This is the upper surface of a drone's port front wing, between root fairing and nacelle. It gives lift and also carries landing loads.

- It covers stations 54 to 581 from the centre line. The fairing ends at 54 and the nacelle's cover starts at 581; leave a visible gap at each.
- Chord 128 mm, crest 12 mm above the chord line. At the root the crest is 6 mm higher, fading out by station 134.
- It meets the lower skin at the leading edge, over a backing strip that laps each skin by 11 mm. The tail strip takes an 8 mm lap and has its shoulder 7 mm ahead of the trailing edge.
- Ribs start at stations 56, 73, 170, 380, 480 and 578; a leg's block spans 259 to 303. All are bonded to it, and so to an aluminium spar.
- A landing twists the wing inboard of the leg with 15.8 N m; enclosed area 1,760 mm².
- Rain, sun, knocks in a van. 120 a year.

Inboard of the leg the twist makes 15,800 / (2 × 1,760) = 4.5 N/mm of shear. In 0.5 mm sheet that is 9 MPa. The largest bay there is about 94 × 102 mm; taken as flat, it would wrinkle near 16 MPa. At 0.4 mm the stress is 11 MPa and the flat limit about 10, so I use 0.5 mm and treat the curvature as reserve.

Aluminium 5052-H32 matches the spar's expansion and shows a dent before it fails. A laser-cut blank is stretched over the aerofoil between lock beads, so that it keeps the shape, then trimmed, anodised for the glue and painted. The raised root blends into the same pressing.

The skin runs from station 54.5 to 580, which leaves gaps of 0.5 and 1 mm. It is cut square 7 mm ahead of the trailing edge, against the tail strip's shoulder. There are no holes.

The part in FreeCAD (millimetres):

```python
"""Front upper skin port: x is the station, y runs aft and z up from the spar's axis; the chord line lies at z = -2.3."""

import math
import FreeCAD as App
import Part
from FreeCAD import Vector

ROOT, NACELLE_AT = 54, 615  # along the spar
END_FOIL = (128, 12)
SHOULDER, SHOULDER_RUN = 6, 80
FOIL = [(0, 0), (0.01, 0.25), (0.04, 0.48), (0.1, 0.7), (0.2, 0.89), (0.3, 0.98), (0.4, 1),
        (0.5, 0.97), (0.6, 0.87), (0.7, 0.72), (0.8, 0.52), (0.9, 0.28), (1, 0)]  # shares of chord and height
AXIS_AT, SPAR_RISE = 0.47, 2.3  # the spar's place on the chord, and above it
SKIN, SKIN_GAP, ROOT_GAP = 0.5, 0.09, 0.5  # the front skins take the legs' loads
TAIL_CUT = 7
COVER_END = 34
SPLIT_GAP = 1

WING_END = NACELLE_AT - COVER_END - SPLIT_GAP
LIFT = SKIN_GAP - SPAR_RISE


def spline(points, ends, steps):
    """A smooth cubic curve through the points at these parameters, with the given derivatives at its ends."""
    last = len(points) - 1
    h = [b - a for a, b in zip(steps, steps[1:])]
    d = [(b - a) * (1 / run) for a, b, run in zip(points, points[1:], h)]
    m = [ends[0]] + d[1:] + [ends[1]]
    for _ in range(60):  # settles the derivatives at the inner points
        for i in range(1, last):
            pull = (d[i - 1] * 3 - m[i - 1]) * (1 / h[i - 1]) + (d[i] * 3 - m[i + 1]) * (1 / h[i])
            m[i] = pull * (1 / (2 / h[i - 1] + 2 / h[i]))
    poles = [points[0], points[0] + m[0] * (h[0] / 3)]
    for i in range(1, last):
        poles.append(points[i] + m[i] * ((h[i - 1] + h[i]) / 3) + (m[i + 1] - d[i] * 3) * (h[i - 1] / 3))
    poles += [points[-1] - m[-1] * (h[-1] / 3), points[-1]]
    curve = Part.BSplineCurve()
    curve.buildFromPolesMultsKnots(poles, [4] + [1] * (last - 1) + [4], steps, False, 3)
    return curve.toShape()


def foil_curve(x, chord, height, inset=0.0):
    """The upper face of the aerofoil, from the nose aft, and its two ends; inset moves it square to itself."""
    spots = [Vector(x, (u - AXIS_AT) * chord, f * height) for u, f in FOIL]
    legs = [(b - a).normalize() for a, b in zip(spots, spots[1:])]
    ways = [Vector(0, 0, 1)] + [(a + b).normalize() for a, b in zip(legs, legs[1:])] + [legs[-1]]
    points = [p + Vector(0, t.z, -t.y) * inset + Vector(0, 0, LIFT) for p, t in zip(spots, ways)]
    if inset > 0:
        points[-1] = Vector(x, spots[-1].y - inset / abs(legs[-1].z), LIFT)
    steps = [math.sqrt(u) for u, _ in FOIL]
    ends = [Vector(0, 0, (points[1].z - LIFT) / steps[1]),
            (points[-1] - points[-2]) * (1 / (steps[-1] - steps[-2]))]
    return spline(points, ends, steps), points[0], points[-1]


def section(s):
    """The skin's outline at station s, with a small keel under the nose."""
    chord, above = END_FOIL
    height = above + SHOULDER * max(1 - (s - ROOT) / SHOULDER_RUN, 0) ** 2 - SKIN_GAP
    outer, outer_nose, outer_tail = foil_curve(s, chord, height)
    inner, inner_nose, inner_tail = foil_curve(s, chord, height, SKIN)
    keel = (outer_nose + inner_nose) * 0.5 - Vector(0, 0, SKIN)
    return Part.Wire([
        outer,
        Part.makeLine(outer_tail, inner_tail),
        inner,
        Part.makeLine(inner_nose, keel),
        Part.makeLine(keel, outer_nose),
    ])


# One loft for each run of stations, end to end
shoulder = Part.makeLoft([section(s) for s in (ROOT + ROOT_GAP, ROOT + SHOULDER_RUN / 2, ROOT + SHOULDER_RUN)],
                         True, False, False, 8)
straight = Part.makeLoft([section(s) for s in (ROOT + SHOULDER_RUN, WING_END)], True, True)
part = shoulder.fuse(straight)

# Cut off the thin tail
trailing_edge = (1 - AXIS_AT) * END_FOIL[0]
run = WING_END + 1 - ROOT
part = part.cut(Part.makeBox(run, 2 * TAIL_CUT, 40, Vector(ROOT, trailing_edge - TAIL_CUT, -20)))

# Cut the keel off, so that the nose ends flat
nose = -AXIS_AT * END_FOIL[0]
part = part.cut(Part.makeBox(run, 10, 5, Vector(ROOT, nose - 5, LIFT - 5)))

result = part
Part.show(result)
```
